- Front of a drive tray: carries its lever and latch button, and stops the tray.
- Datum: middle of the underside at the case's front edge; y forward (mm).
- Bay walls: faces x ±53.25, 1 thick, front edges y -1. Bays repeat every 107.5 x 28.3.
- Catch on the +x wall: 1.9 out, z 12 to 23.
- Lever: 23 high, 3 x 27 pin at x 42, y -7. Back edge at y -7 shut; heel at y -9.5 when open.
- Button: 23 high, 2 x 27 pin at x -31, y -9. Rests at x -29; 6 mm coil spring at x -40.5.
- Behind y -18: screen and steel pan, with 2.2 x 9.5 screws at x -25 and 35.8, z 13.6.
- Air: x -20.5 to 32.5, z 3.2 to 24.
- Light pipes: x -52.9 to -51.1, z 4 to 12.5 and 15.5 to 24.
- 33 N on the lever's pin; 35 °C; V-0; 36,000 a year.

So many seats in one piece, 36,000 times a year, call for injection moulding, in PC-ABS V0. The front is an open box, 27 mm high, with a 1.8 mm web at the back. The pins cross its floor and roof, about 1.6 mm thick there: 33 / (2 × 1.6 × 3) = 3.4 MPa under the lever's pin.

On the -x side a lug reaches 0.95 mm over the bay wall's front edge and stops the tray. It also holds the two windows for the light pipes. On the +x side the box is open, and a slot in the web passes the catch with 0.6 mm above and below.

Two posts at y -9.5 stop the open lever's heel. The screw boss at x -25 ends at y -7 and stops the shut lever. A thin rib at x -29 is the button's rest, and a blade on the web centres its spring.

A slide above and one below form the pin holes.

The part in FreeCAD (millimetres):

```python
"""Tray front."""

import math

import FreeCAD as App
import Part
from FreeCAD import Vector

T = 1
DEPTH = 660
DRAFT = 0.5
BAY = 107.5
PARTITION_Y1 = 659
DRIVE_W = 101.6
FACE_Y, BACK_Y, TRAY_H, TRAY_WALL, LEAD_IN = 4, -18, 27.2, 1.8, 1
TRAY_MID = TRAY_H / 2
WEB_Y = BACK_Y + TRAY_WALL
AIR_WINDOW = (-20.5, 32.5, 3.2, 24)  # through front, screen and pan
PIVOT_X, PIVOT_Y, PIVOT_D, PIN_D = 42, -7, 3, 2
LEVER_L = 68.5
CATCH_Y = -5.5
CATCH_Z = 17.5
CATCH_W = 11
THROW = 4.5
HEEL_Y = CATCH_Y + T / 2 - THROW - PIVOT_Y
BUTTON_X1 = -28.7
BUTTON_PIN_X = -31
BUTTON_PIN_Y = -9
BOSS_XS, BOSS_YS, COLUMN_X = (-25, 35.8), (PIVOT_Y, -8), -49
PIPE_X0 = -52.9
PIPE_X1 = -51.1
LENS_ZS = ((4, 12.5), (15.5, 24))
SPRING_X = -40.5
SIDES = (-1, 1)


def rounded_outline(y, x0, x1, z0, z1, r):
    """A closed rectangle with round corners, square to y."""
    centres = ((x1 - r, z1 - r), (x0 + r, z1 - r), (x0 + r, z0 + r), (x1 - r, z0 + r))
    corners = []
    for i, (x, z) in enumerate(centres):
        angles = [math.radians(90 * i + a) for a in (0, 45, 90)]
        corners.append([Vector(x + r * math.cos(a), y, z + r * math.sin(a)) for a in angles])
    edges = []
    for i, corner in enumerate(corners):
        edges.append(Part.Arc(*corner).toShape())
        edges.append(Part.LineSegment(corner[2], corners[(i + 1) % 4][0]).toShape())
    return Part.Wire(edges)


def pad(start, end, x0, x1, z0, z1, r=0, taper=0):
    """A rectangular pad or pocket along y; with a taper it narrows toward the end."""
    inset = abs(end - start) * math.tan(math.radians(taper))
    near = (start, x0, x1, z0, z1)
    far = (end, x0 + inset, x1 - inset, z0 + inset, z1 - inset)
    if r:
        wires = [rounded_outline(*near, r), rounded_outline(*far, r - inset)]
        return Part.makeLoft(wires, True, True)
    (ya, xa0, xa1, za0, za1), (yb, xb0, xb1, zb0, zb1) = sorted((near, far))
    return Part.makeWedge(xa0, ya, za0, zb0, xb0, xa1, yb, za1, zb1, xb1)


def rod(start, end, d, x, z, taper):
    """A round boss or hole along y."""
    length = abs(end - start)
    direction = Vector(0, 1 if end > start else -1, 0)
    end_r = d / 2 - length * math.tan(math.radians(taper))
    return Part.makeCone(d / 2, end_r, length, Vector(x, start, z), direction)


def spring_peg(start, end):
    """A blade that keeps one end of the button's spring in place."""
    return pad(start, end, SPRING_X - 0.6, SPRING_X + 0.6, TRAY_MID - 2.3, TRAY_MID + 2.3, taper=5)


left, right, low, high = BAY / 2 - 0.7, -DRIVE_W / 2, 0.1, TRAY_H - 0.1
front = pad(BACK_Y + LEAD_IN, FACE_Y, right, left, low, high, r=1, taper=DRAFT)
front = front.fuse(pad(BACK_Y + LEAD_IN, BACK_Y, right, left, low, high, r=1, taper=30))
front = front.cut(
    pad(FACE_Y, WEB_Y, COLUMN_X - 0.1, left + 2, low + TRAY_WALL - 0.25, high - TRAY_WALL + 0.25, taper=DRAFT)
)
below, above = [CATCH_Z + s * (CATCH_W / 2 + 0.6) for s in SIDES]
front = front.cut(pad(BACK_Y, WEB_Y, DRIVE_W / 2, left, below, above))  # passes the partition's catch
for z0, z1 in ((1, 5), (above, TRAY_H - 1)):  # two posts on which the open lever's heel stops
    front = front.fuse(pad(WEB_Y, PIVOT_Y + HEEL_Y, left - 3, left - 0.4, z0, z1, taper=DRAFT))
front = front.cut(pad(BACK_Y, PARTITION_Y1 - DEPTH, -BAY, right + 0.5, -1, TRAY_H + 1, taper=DRAFT))
front = front.fuse(
    pad(PARTITION_Y1 - DEPTH, FACE_Y, -BAY / 2 - 0.45, COLUMN_X - 0.5, low + 0.15, high - 0.15, taper=DRAFT)
)  # stops on the partition
for z0, z1 in LENS_ZS:
    front = front.cut(
        pad(FACE_Y, PARTITION_Y1 - DEPTH, PIPE_X0 - 0.15, PIPE_X1 + 0.15, z0 - 0.15, z1 + 0.15, taper=DRAFT)
    )
front = front.cut(pad(BACK_Y, WEB_Y, *AIR_WINDOW, r=2))
front = front.fuse(
    pad(WEB_Y, -3.5, BUTTON_X1 - 0.32, PIVOT_X - LEVER_L - 0.3, TRAY_MID - 0.8, TRAY_MID + 0.8, taper=DRAFT)
)  # the button rests on this rib
for x, y in zip(BOSS_XS, BOSS_YS):  # the taller boss is the shut lever's stop
    front = front.fuse(rod(WEB_Y, y, 4.8, x, TRAY_MID, DRAFT))
    front = front.cut(rod(BACK_Y, y, 1.8, x, TRAY_MID, DRAFT))
front = front.fuse(spring_peg(WEB_Y, WEB_Y + 2.5))
front = front.cut(Part.makeCylinder(PIVOT_D / 2, TRAY_H, Vector(PIVOT_X, PIVOT_Y, 0)))
front = front.cut(Part.makeCylinder(PIN_D / 2, TRAY_H, Vector(BUTTON_PIN_X, BUTTON_PIN_Y, 0)))

result = front.removeSplitter()
Part.show(result)
```
